A small pan-tilt camera has a floor of 2 mm aluminium sheet, and must stand on any photo tripod or be held by one 1/4-20 screw from below. The sheet has a plain hole, reamed to 10 mm, for the threaded part we need, and its underside has to stay flat. The camera weighs 1.3 kg, with its centre of mass 78 mm up, and the floor's edge is 41 mm from the screw; a sideways knock of 51 N therefore pulls on the thread with about 100 N. There is 10 mm of free height above the hole, but from 7 mm to one side of its centre a circuit board lies 6 mm above the sheet. The screw is done up and undone often on the bench. We build 12 cameras a year.

Two millimetres of aluminium hold barely a turn and a half of a 1/4-20 thread, and would strip with repeated use. A brass bush gives 7 mm, or five and a half turns, and brass runs well against a stainless screw.

It goes in from above. A 13 mm head, 5 mm high, lies on the sheet, so the screw pulls the head down on to the metal: 100 N over the 54 mm² ring round the hole is under 2 MPa. The press fit doesn't carry that pull; it only keeps the bush from falling out or turning.

The shank is 10.05 mm in the 10 mm hole, as long as the sheet is thick, so it ends flush below. A 0.3 mm chamfer starts it straight. All of it is turned from bar and tapped in one go.

CAD program (FreeCAD, mm):

```python
"""Tripod bush."""

import FreeCAD as App
import Part
from FreeCAD import Vector

PRESS = 0.05
LEAD_IN = 0.3
CHASSIS_T = 2
TRIPOD_THREAD = 6.35
BUSH_D, BUSH_H, BUSH_SEAT = 13, 5, 10


def rim(part, end):
    """The outer edges of the bottom (0) or top (-1) face."""
    return sorted(part.Faces, key=lambda f: f.CenterOfMass.z)[end].OuterWire.Edges


bush = Part.makeCylinder((BUSH_SEAT + PRESS) / 2, CHASSIS_T)
bush = bush.makeChamfer(LEAD_IN, rim(bush, 0))
bush = bush.fuse(Part.makeCylinder(BUSH_D / 2, BUSH_H, Vector(0, 0, CHASSIS_T)))
bush = bush.cut(Part.makeCylinder(TRIPOD_THREAD / 2, CHASSIS_T + BUSH_H + 2, Vector(0, 0, -1)))

result = bush.removeSplitter()
Part.show(result)
```
